Fitters read a cable junction's ratings from this part, which sits on the rear wall of its stainless steel housing in vaults that flood and range from -40 to 65 °C. Measured from the mounting surface, the wall is flat from 7.5 mm up, and an earth wire runs along it with its lower edge at 31.7 mm, which must not hide the text; lengthwise there is more than 150 mm free. It carries no load, and 2,000 are needed a year.

The plate has to stay legible for as long as the housing lasts, under water at times. Stainless 304, the same metal as the wall, sets up no galvanic couple with it, which aluminium would.

Between the bend and the wire there are 24 mm of flat wall. A height of 22 mm fits there, and 88 mm of length gives room for the ratings. Sheet of 0.5 mm is enough with the wall behind it, and it can be bonded flat, so the wall needs no holes. It is laser cut, with 2 mm corner radii so that no sharp corner catches a glove or starts to lift.

Fitters could read nothing from a blank plate. Before it is bonded on, its face is therefore engraved 0.1 mm deep, in letters 3 mm high, with the junction's ratings: 28 kV, 140 kV impulse (BIL), 60 Hz; bushings 600 A, 25 kA; wells 200 A, 10 kA. The three lines take up 15 mm of the 22 mm height, and 0.4 mm of sheet is left under the letters.

The part in CadQuery (millimetres):

```python
"""Nameplate, drawn lying flat. Its origin is the middle of the back, which goes on the wall 20 mm above the mounting surface."""

import cadquery as cq

CORNER_R = 2
NAME_L = 88
NAME_W = 22
NAME_T = 0.5

# Engraved ratings, one line each
RATINGS = ("28 kV  BIL 140 kV  60 Hz", "BUSHINGS 600 A  25 kA", "WELLS 200 A  10 kA")
FONT_SIZE = 4.4  # gives capitals about 3 mm high
LINE_PITCH = 6
ENGRAVING = 0.1

result = (
    cq.Workplane("XY")
    .rect(NAME_L, NAME_W)
    .extrude(NAME_T)
    .edges("|Z")
    .fillet(CORNER_R)
    .faces(">Z")
    .workplane()
    .center(0, LINE_PITCH)
    .text(RATINGS[0], FONT_SIZE, -ENGRAVING)
    .center(0, -LINE_PITCH)
    .text(RATINGS[1], FONT_SIZE, -ENGRAVING)
    .center(0, -LINE_PITCH)
    .text(RATINGS[2], FONT_SIZE, -ENGRAVING)
)
```
